While a balance's 100 g calibration ring is parked on two lifting tips, something must press it down against jolts, yet let go of it entirely once it is lowered by 2.5 mm for weighing. In mm from the ring's axis and the top of a steel bracket: the bracket reaches from 65 to 29 in front, with M2.5 threads at x = ±7, 55 in front, and a screw head 4.5 across on its centre line, 37 in front. The ring's parked top is 2 below the bracket's, its bore is 14, a 9 mm stem rises through it, and the lifting tips stand at x = ±17, level with the axis. The shell lies 4 above the bracket, with ribs hanging down from x = ±16 outward; 2,500 a year.

Only 4 mm of height is free above the bracket, which suits a flat leaf spring. It is laser cut from 0.61 mm spring steel 301, with one slight bend down to the ring.

The end is forked: two prongs, 6 mm wide, pass the stem with 2.5 mm to spare and press on the ring in line with the lifting tips, so the push doesn't tilt it.

Before fitting, the prongs are bent 3 degrees lower than they lie on the parked ring, which is 1.4 mm at their ends. The 26 mm wide leaf is free over 55 mm from its screws, at about 0.61 mm/N, so it presses with 1.4 / 0.61 = 2.3 N, over twice the ring's weight. When the ring sinks 2.5 mm, the spring follows for 1.4 mm and then hangs 1.1 mm clear.

Across the screw holes the stress is 2.3 x 55 / 1.25 = 101 MPa, low for spring steel.

CAD program (build123d, mm):

```python
"""Retainer. A forked leaf spring that presses the parked weight onto the lifting arm.

The ring's axis is at y = -7, the front is toward -y, and z = 0 is the bracket's top.
The spring is drawn as it lies on the parked ring, without the 3 degrees of extra bend.
"""

from build123d import *

SIDES = (-1, 1)
UP = (0, 0, 1)
PAN_Y = -7
WEIGHT_H = 8.5
WEIGHT_Z = 77.5
RETAINER_T = 0.61
RETAINER_SCREWS = [(s * 7, -62) for s in SIDES]
BRACKET_Y = (-72, -36)
BRACKET_TOP = WEIGHT_Z + WEIGHT_H + 2
HOME_SENSOR_AT = (0, -44)


def rounded(points):
    """A face from corners (x, y) or (x, y, radius)."""
    with BuildSketch() as sketch:
        with BuildLine():
            Polyline([p[:2] for p in points], close=True)
        make_face()
        for x, y, radius in (p for p in points if len(p) > 2):
            fillet(sketch.vertices().sort_by_distance((x, y, 0))[0], radius)
    return sketch.sketch


def both_sides(half):
    """The corners of an outline that is symmetric about x = 0, from its right half."""
    return [*half, *[(-x, *rest) for x, *rest in reversed(half)]]


RETAINER_BEND_Y = BRACKET_Y[1] + 2
RETAINER_OUTLINE = both_sides([(13, BRACKET_Y[0] + 4, 2), (13, PAN_Y, 1), (7, PAN_Y, 1), (7, RETAINER_BEND_Y + 8, 6)])


def retainer_blank():
    with BuildSketch() as blank:
        add(rounded(RETAINER_OUTLINE))
        with Locations(RETAINER_SCREWS):
            Circle(1.45, mode=Mode.SUBTRACT)
        with Locations(HOME_SENSOR_AT):
            Circle(3, mode=Mode.SUBTRACT)
    return blank.sketch


blank = retainer_blank()
bend = RETAINER_BEND_Y
tip = (PAN_Y, WEIGHT_Z + WEIGHT_H - BRACKET_TOP)
t = RETAINER_T

side = [(bend + 2 * (bend - tip[0]), 0), (bend, 0), tip]
with BuildPart() as spring:
    extrude(Pos(Z=-5) * blank, amount=10, dir=UP)
    with BuildSketch(Plane.YZ):
        add(rounded(side + [(y, z + t) for y, z in reversed(side)]))
    extrude(amount=20, both=True, mode=Mode.INTERSECT)

result = spring.part
```
